Mast rollers on the stacker run in steel channels and carry the load front to back. Something also has to take the sideways push, and to hold each roller on its axle. One part should do both; eight a truck, 1,600 a year.

Take the axle's shoulder as datum and measure outward. The roller's inner ring, bore 40, ends at 41, and a shim ring 40 x 50 brings that to 42. The axle stops at 37.5 and has an M8 thread in its end. The roller's turning outer ring, 54 inside, reaches to 47. The channel's web is at 50, and I want 0.5 of side play.

Side thrust reaches 2.2 kN, sliding at about 60 mm/s on bare steel with a film of grease. Allow for 1 mm of wear before anything harder touches the web.

From the shim at 42 to the web at 50 there are 8 mm, less 0.5 of play, so the cap is 7.5 thick. It slides on a steel web, which calls for phosphor bronze: the cap wears and the rail doesn't. It is turned from bar.

At 50 across it covers the shim and stays 2 clear of the turning outer ring. A pilot, 39.8 in diameter and 3 long, enters the inner ring's bore and centres it. Through the shim it reaches to 39, still clear of the axle's end at 37.5, so the screw clamps the ring and not the axle.

The M8 is countersunk, and its head lies 1 mm below the face; that is the wear allowance. The rim is chamfered by 1.5 to ride over steps. About 1,420 mm² of face remains, so 2.2 kN presses with 1.5 MPa.

The part in CadQuery (millimetres):

```python
"""Roller cap."""

import cadquery as cq

JOURNAL_D = 40
THRUST_D = 50
THRUST_T = 7.5
THRUST_PILOT = 3
WEAR = 1
CLEAR = {3: 3.4, 4: 4.5, 5: 5.5, 6: 6.6, 8: 9, 10: 11, 12: 13.5}


def cap_face(diameter, top, sunk=0):
    """From a cap's rim over its face and down its countersink for an M8."""
    mouth, bore = 1.12 * 8 + sunk, CLEAR[8] / 2
    return [(diameter / 2, 0), (diameter / 2, top - 1.5), (diameter / 2 - 1.5, top), (mouth, top), (bore, top - mouth + bore)]


PILOT_R = JOURNAL_D / 2 - 0.1
ROLLER_CAP = cap_face(THRUST_D, THRUST_T, WEAR) + [(CLEAR[8] / 2, -THRUST_PILOT), (PILOT_R - 0.5, -THRUST_PILOT), (PILOT_R, 0.5 - THRUST_PILOT), (PILOT_R, 0)]


def make_roller_cap():
    """Clamps a mast roller's inner ring, and takes the side thrust against the rail's web.

    z = 0 is its seat on the shim, 42 from the axle's shoulder; z points outward, to the web.
    """
    return cq.Workplane("XZ").polyline(ROLLER_CAP).close().revolve(360, (0, 0, 0), (0, 1, 0))


result = make_roller_cap()
```
